This part ties wheels, casters, handle and upper works together; 4,000 a year. Datum: centreline, floor, wheel axis at y 26. Top face at z 178; the caster tray fits between side faces 342 apart; handle tubes start at x ±176.

In the sides (y,z): 8 mm pins (−67.9,43), (70.7,68.7); 10 mm rod (−70.5,120); M5 (−165,90), (−122,90); M6 (−92,90); 16 mm plunger (−93,159); 34 mm bearing tubes passing at (26,50–71).

On top (x,y): M5 nuts (±157,−122), (±157,−85), (±75,209), (±24,−21); M5 clearance (±158.5,−12), (±158.5,43.5); M6 clearance (±152,88), (±50,213); M3 threads (±139,187), (±60,114); lidar screws, 30 square about (0,166); M2 threads (±131.25,122.5), (±140.75,122.5); six 4.2 mm standoffs, 95 × 86 grid about (−28,52); 26 mm grommets (±110,−18); cable ties round wires that run fore and aft at (±105,−92), (−75,72) and crosswise at (±80,140); 40 mm hose at x 105, y 62–76; wheel springs, 120 N, at (±151,26). The front caster pushes up 175 N at y 209.

Nearly every neighbour meets either a level face or an upright one, so a single sheet with two bends serves them all. It is 3 mm DC01, laser-cut, folded and powder coated. That thickness gives an M3 thread six turns and holds pressed-in M5 nuts.

The walls stand 348 mm apart outside, which leaves 2 mm to each handle tube for a washer. They reach down to z 31 only around the rear arm pins; elsewhere they are cut away. A 42 mm slot, open below and rising to z 92, clears the moving bearing tubes.

Ahead of y 84 the walls end and the plate works alone. At y 88 the hose hole and two M6 holes leave about 270 mm of its width, and the front caster bends it there with 175 N × 121 mm = 21 N m. With 270 × 3²/6 = 405 mm³ the stress is 52 MPa, which mild steel carries easily.

The hose hole is a 46 mm wide slot, so that the hose can lean as it passes.

The part in build123d (millimetres):

```python
"""Chassis."""

import math
from build123d import *

X, Y, Z = Axis.X, Axis.Y, Axis.Z
UP = (0, 0, 1)
CUT = Mode.SUBTRACT
APART = Mode.PRIVATE
SIDES = (1, -1)


def sin(degrees):
    return math.sin(math.radians(degrees))


def cos(degrees):
    return math.cos(math.radians(degrees))


def tan(degrees):
    return math.tan(math.radians(degrees))


def polar(r, degrees, centre=(0, 0)):
    return centre[0] + r * cos(degrees), centre[1] + r * sin(degrees)


def both(points):
    """Points of the right side, followed by their mirror images."""
    return [*points, *((-p[0], *p[1:]) for p in points[::-1] if p[0])]


def rect(u0, u1, v0, v1, r=0):
    return [(u0, v0, r), (u1, v0, r), (u1, v1, r), (u0, v1, r)]


def about(centre, w, h, r=0):
    return rect(centre[0] - w / 2, centre[0] + w / 2, centre[1] - h / 2, centre[1] + h / 2, r)


def grid(centre, w, h):
    return [p[:2] for p in about(centre, w, h)]


def spot(at, way=UP, across=None):
    """A place whose z points along way."""
    return Plane(origin=at, z_dir=way, x_dir=across).location


MID = (0, 0)
PLATE = 3
CLEAR = {2: 2.4, 3: 3.4, 4: 4.5, 5: 5.5, 6: 6.6, 8: 8.4}
CLINCH = {3: (4.2, 6.3, 1.5), 4: (5.4, 7.9, 2), 5: (6.4, 8.7, 2), 6: (8.7, 11, 4)}  # self-clinching nuts: shank, body, height
NUT_HOLE = {d: sizes[0] for d, sizes in CLINCH.items()}
SLOT_PLUGS = both([(139, 187)])
LIDAR_AT = (0, 166)
CHASSIS_Z = 175
CHASSIS_HALF = 174
CHEEK_X = 128
CHASSIS_TOP = CHASSIS_Z + PLATE
TRAY_SCREWS = [(-165, 90), (-122, 90)]
FOOT_SCREWS, CHEEK_SCREWS = [(157, -122), (157, -85)], [(158.5, -12), (158.5, 43.5)]
NOSE_SCREWS, HANGER_SCREWS = both([(75, 209)]), both([(24, -21)])
WIRE_HOLES = both([(110, -18)])
WIRE_HOLE_D = 26
CHASSIS_TIES = [*both([(105, -92, 1)]), (-75, 72, 1), *both([(80, 140, 0)])]
BOARD_AT = (-28, 52)
BOARD_HOLES = [(x, y) for x in (-95, 0, 95) for y in (-43, 43)]
BOARD_POSTS = [(BOARD_AT[0] + x, BOARD_AT[1] + y) for x, y in BOARD_HOLES]
LIDAR_HOLES = grid(MID, 30, 30)
AXLE_Y = 26
WHEEL_R = 63
ARM_X = 151
ARM_LENGTH = 96
ARM_STOP = 141
ARM_RISE = 12
ARM_SWING = (-8, 5)
ARM_PIVOT = polar(ARM_LENGTH, 180 + ARM_RISE, (AXLE_Y, WHEEL_R))
ARM_PINS = [ARM_PIVOT, polar(ARM_STOP, ARM_RISE + sum(ARM_SWING) / 2, ARM_PIVOT)]
PIN_HOLE = 8.25
REAR_GUIDES = both([(152, 88)])
FRONT_GUIDES = both([(50, 213)])
STRIP_SCREWS = both([(60, 114)])
HOSE_X = 105
HOSE_Y = 62
HOSE_D = 40
LEG_PIVOT = (-70.5, 120)
LEG_LEAN = 12
LEG_TILT = 18
ROD_D = 10
PLUNGER_D = 16
PLUNGER_REACH = 45
PLUNGER_AT = polar(PLUNGER_REACH, 90 + LEG_LEAN + LEG_TILT, LEG_PIVOT)
PEDAL_PIVOT = (-92, 90)
SWITCH_HOLES, SWITCH_TIP, SWITCH_W, DROP_SWITCH_AT, DROP_SWITCH_TURN = both([(4.75, 2.5)]), (16, 22), 6.4, (-18, 37), -55
SWITCH_STROKE, BAR_EDGE = 4, (152, 107)
SWITCHES = [*(spot((x, *DROP_SWITCH_AT), (1, 0, 0), (0, *polar(1, DROP_SWITCH_TURN))) for x in (CHEEK_X - SWITCH_W, -CHEEK_X)),
            *(spot((s * (BAR_EDGE[0] - SWITCH_TIP[0]), BAR_EDGE[1] + SWITCH_TIP[1] - SWITCH_STROKE, z), (0, 0, -s), (s, 0, 0)) for s, z in zip(SIDES, (CHASSIS_TOP + SWITCH_W, CHASSIS_TOP)))]


def point(place, *local):
    return tuple((place * Pos(*local)).position)


def level(on, at):
    """A sketch plane. Across X it has the coordinates (y, z), across Y (x, z), across Z (x, y)."""
    if isinstance(on, Plane):
        return on.offset(at)
    return Plane.YZ.offset(at) if on is X else Plane.XZ.offset(-at) if on is Y else Plane.XY.offset(at)


def corners_of(points):
    """For each corner of a polygon, counter-clockwise: its place, its radius, the ways in and out, half its turn, and the way inward."""
    places = [Vector(*p[:2]) for p in points]
    if sum(a.cross(b).Z for a, b in zip(places, places[1:] + places[:1])) < 0:
        points, places = points[::-1], places[::-1]
    for k, corner in enumerate(places):
        a, b = (corner - places[k - 1]).normalized(), (places[(k + 1) % len(places)] - corner).normalized()
        yield corner, sum(points[k][2:]), a, b, math.atan2(a.cross(b).Z, a.dot(b)) / 2, Vector(-(a + b).Y, (a + b).X).normalized()


def set_in(points, inset):
    """The corners of a polygon that runs inside this one."""
    return [(*tuple(corner + inward * inset / math.cos(half))[:2], r and max(r - inset * math.copysign(1, half), 0.3)) for corner, r, _, _, half, inward in corners_of(points)]


def sketch(points, inset=0):
    """A polygon of corners (u, v) or (u, v, radius), set in by inset."""
    turns = []
    for corner, r, a, b, half, inward in corners_of(set_in(points, inset)):
        r = math.copysign(r, half)
        turns.append([corner - a * r * math.tan(half), corner + inward * r * (1 / math.cos(half) - 1), corner + b * r * math.tan(half)] if r else [corner])
    edges = []
    for here, following in zip(turns, turns[1:] + turns[:1]):
        if len(here) == 3:
            edges.append(Edge.make_three_point_arc(*here))
        if (following[0] - here[-1]).length > 1e-6:
            edges.append(Edge.make_line(here[-1], following[0]))
    return Face(Wire(edges))


def disc(d, centre=MID):
    return Pos(*centre) * Face(Wire.make_circle(d / 2))


def pad(on, points, start, end, draft=0, inset=0, mode=Mode.ADD):
    """Extrudes a polygon from start to end; it narrows on the way by the draft."""
    first, last = level(on, start), level(on, end)
    if draft:
        return loft([first * sketch(points, inset), last * sketch(points, inset + abs(end - start) * tan(draft))], ruled=True, mode=mode)
    return extrude(first * sketch(points, inset), abs(end - start), dir=last.origin - first.origin, mode=mode)


def pegs(on, d, centres, start, end, draft=0, mode=Mode.ADD):
    """A pattern of round bosses from start to end."""
    first, length = level(on, start), abs(end - start)
    way = level(on, end).origin - first.origin
    planes = [Plane(first.from_local_coords(tuple(c[:2])), z_dir=way) for c in centres]
    if draft:
        cones = [Solid.make_cone(d / 2, d / 2 - length * tan(draft), length, p) for p in planes]
        return Part() + cones if mode is APART else add(cones, mode=mode)
    return extrude([p * disc(d) for p in planes], length, dir=way, mode=mode)


def holes(on, d, centres, start, end, draft=0):
    pegs(on, d, centres, start, end, draft, CUT)


def folded(on, line, start, end, t=PLATE):
    """Extrudes the section of a bent sheet, given by the corners of its middle line."""
    p = [Vector(*q) for q in line]
    ways = [(b - a).normalized() for a, b in zip(p, p[1:])]
    faces = {1: [], -1: []}
    for corner, a, b in zip(p, ways[:1] + ways, ways + ways[-1:]):
        mitre, turn = Vector(-(a + b).Y, (a + b).X) / (1 + a.dot(b)), a.cross(b).Z
        for side, face in faces.items():
            q = corner + mitre * side * t / 2
            face.append((q.X, q.Y, 0 if abs(turn) < 1e-9 else t if turn * side > 0 else 2 * t))
    pad(on, faces[1] + faces[-1][::-1], start, end)


def slot(a, b, w):
    """The corners of a slot with round ends about a and b."""
    way = math.degrees(math.atan2(b[1] - a[1], b[0] - a[0]))
    return [(*polar(w / math.sqrt(2), way + turn, end), w / 2) for end, turn in ((b, -45), (b, 45), (a, 135), (a, 225))]


def tie_bridges(on, ties, start, end):
    """Two slots at each place (u, v, way), for a cable tie round a bundle that runs along u (way 0) or v (1)."""
    for u, v, way in ties:
        for s in SIDES:
            pad(on, about((u + s * 5.5 * way, v + s * 5.5 * (1 - way)), *((4, 7) if way else (7, 4)), 1), start, end, mode=CUT)


def switch_holes(*numbers):
    return [point(SWITCHES[k], *h, 0) for k in numbers for h in SWITCH_HOLES]


wall, top = CHASSIS_HALF - PLATE / 2, CHASSIS_Z + PLATE / 2
with BuildPart() as part:
    folded(Y, both([(wall, 31), (wall, top)]), -184, 84)
    pad(Z, both([(164, 80), (164, 198, 10), (142, 220, 10), (82, 220, 10), (72, 224, 10)]), CHASSIS_Z, CHASSIS_TOP)
    pad(X, [(-190, 20), (-72, 20), (-80, 38), (-80, 74, 5), (-190, 74)], -180, 180, mode=CUT)
    pad(X, [(-68, 20), (90, 20), (90, 51), (-40, 51, 10)], -180, 180, mode=CUT)
    pad(X, about((AXLE_Y, 50), 42, 84, 20), -180, 180, mode=CUT)
    for d, centres in ((PIN_HOLE, ARM_PINS), (ROD_D + 0.25, [LEG_PIVOT]), (CLEAR[5], TRAY_SCREWS), (CLEAR[6], [PEDAL_PIVOT]), (PLUNGER_D + 0.2, [PLUNGER_AT])):
        holes(X, d, centres, -180, 180)
    lidar = [(LIDAR_AT[0] + x, LIDAR_AT[1] + y) for x, y in LIDAR_HOLES]
    for d, centres in ((NUT_HOLE[5], both(FOOT_SCREWS) + NOSE_SCREWS + HANGER_SCREWS), (CLEAR[5], both(CHEEK_SCREWS)), (CLEAR[6], REAR_GUIDES + FRONT_GUIDES), (CLEAR[3], lidar),
                       (3, SLOT_PLUGS + STRIP_SCREWS), (2, switch_holes(2, 3)), (4.2, BOARD_POSTS), (WIRE_HOLE_D, WIRE_HOLES), (CLEAR[5], both([(ARM_X, AXLE_Y)]))):
        holes(Z, d, centres, CHASSIS_Z, CHASSIS_TOP)
    pad(Z, slot((HOSE_X - 1, HOSE_Y), (HOSE_X - 1, HOSE_Y + 14), HOSE_D + 6), CHASSIS_Z, CHASSIS_TOP, mode=CUT)
    pad(Z, rect(-80, 80, -165, -45, 15), CHASSIS_Z, CHASSIS_TOP, mode=CUT)
    tie_bridges(Z, CHASSIS_TIES, CHASSIS_Z, CHASSIS_TOP)

result = part.part
```
